- **Job:** one of two lengthwise ribs under a lifting fork's top plate; it rests on two scissors. 1200 a year.
- **Datum:** the root scissor's fixed axle, with distances toward the fork's tip.
- **Axles:** 10 mm ends at 0 and 727.2.
- **Rolling ends:** cam followers of 16 diameter and 11.6 width. One travels from 318.6 back to 167, the other from 408.6 to 560.2.
- **Height:** all four centres lie 12 below the top plate's underside. When lowered, the rib lands on a tray edge 24 below that plate.
- **Width:** from the arms' outer faces there is 21 to the plate's skirt; the followers start at those faces.
- **Length:** the fork's top runs from -272 to 782 and is closed at both ends by 4 mm walls. The last 38 at each end is a welded cap, whose 5 mm roof hangs 1 below the plate's underside, so the rib must stay between -234 and 744.
- **Load:** 2.45 kN a rib, spread over the fork's length. The top is held down by M4 screws.

The followers roll under load, so the rib needs hard tracks. C45 can be induction-hardened where they press, on the upper flanks, while the rest stays tough.

The plate is 8 thick, laser-cut to 974 x 24. Both tracks are then milled to 16.2, as a laser edge is too rough to roll on. Each is 170 long: the travel, the follower and 2 over. Only 3.9 is left above them, but that strip lies against the top plate.

The end beyond the root axle bends the rib most. Its share is 2.3 N/mm over 272, or 86 N m. At the axle's hole the section modulus is 8 x (24³ - 10³) / (6 x 24) = 712 mm³, which gives 121 MPa before the top plate helps. I therefore keep threads away from there: the four M4 holes in the upper edge stand at least 138 from that axle.

CAD program (CadQuery, mm):

```python
"""Top rib. The root axle lies at y = 183.6 and z = 74, and the fork's tip is toward -y."""

import math
import cadquery as cq

SIDES = (-1, 1)
PITCH = {3: 0.5, 4: 0.7, 5: 0.8, 6: 1, 8: 1.25, 10: 1.5, 12: 1, 18: 1}  # 12 and 18 are fine threads
OVERRUN = 4
FORK_TOP = 90
LIFT = 239
TOP_T = 4
TRAY_TOP = 62
RIB_T = 8
RIB_Y = (-558, 416)
TOP_SCREWS = (-470, -180, 45, 370)
AXLE_END_D = 10
SCISSOR_Y, SLIDER_GAP = -180, 45
ARM_L = 320
LOW_Z, HIGH_Z = 44, 74
ARM_RUN = math.sqrt(ARM_L**2 - (HIGH_Z - LOW_Z) ** 2)
LIFT_TRAVEL = LIFT + OVERRUN
SLIDER_TRAVEL = ARM_RUN - math.sqrt(ARM_L**2 - (HIGH_Z - LOW_Z + LIFT_TRAVEL) ** 2)
FOLLOWER_D = 16
TRACK_W, TRACK_L = FOLLOWER_D + 0.2, SLIDER_TRAVEL + FOLLOWER_D + 2


def tapped_hole(d, depth):
    """Tapped to depth; the drill goes on, and ends in its point."""
    core, more = d - PITCH[d], 2.5 * PITCH[d]
    return (
        cq.Workplane("XZ")
        .polyline([
            (0, 0),
            (d / 2, 0),
            (d / 2, -depth),
            (core / 2, -depth),
            (core / 2, -depth - more),
            (0, -depth - more - 0.3 * core),
        ])
        .close()
        .revolve(360, (0, 0, 0), (0, 1, 0))
    )


def fixed_y(way):
    return SCISSOR_Y + way * (SLIDER_GAP + ARM_RUN)


def slider_y(way):
    return SCISSOR_Y + way * SLIDER_GAP


TRACK_Y = [slider_y(way) + way * SLIDER_TRAVEL / 2 for way in SIDES]

rib = cq.Workplane("XY", origin=(0, RIB_Y[0], TRAY_TOP)).box(
    RIB_T, RIB_Y[1] - RIB_Y[0], FORK_TOP - TOP_T - TRAY_TOP, centered=(True, False, False)
)

# The cam followers' slots
tracks = (
    cq.Workplane("YZ", origin=(0, 0, HIGH_Z))
    .pushPoints([(y, 0) for y in TRACK_Y])
    .slot2D(TRACK_L, TRACK_W)
    .extrude(RIB_T, both=True)
)
axle_holes = (
    cq.Workplane("YZ", origin=(0, 0, HIGH_Z))
    .pushPoints([(fixed_y(way), 0) for way in SIDES])
    .circle(AXLE_END_D / 2)
    .extrude(RIB_T, both=True)
)
rib = rib.cut(tracks).cut(axle_holes)

screw_hole = tapped_hole(4, 10)
for y in TOP_SCREWS:
    rib = rib.cut(screw_hole.translate((0, y, FORK_TOP - TOP_T)))

result = rib
```
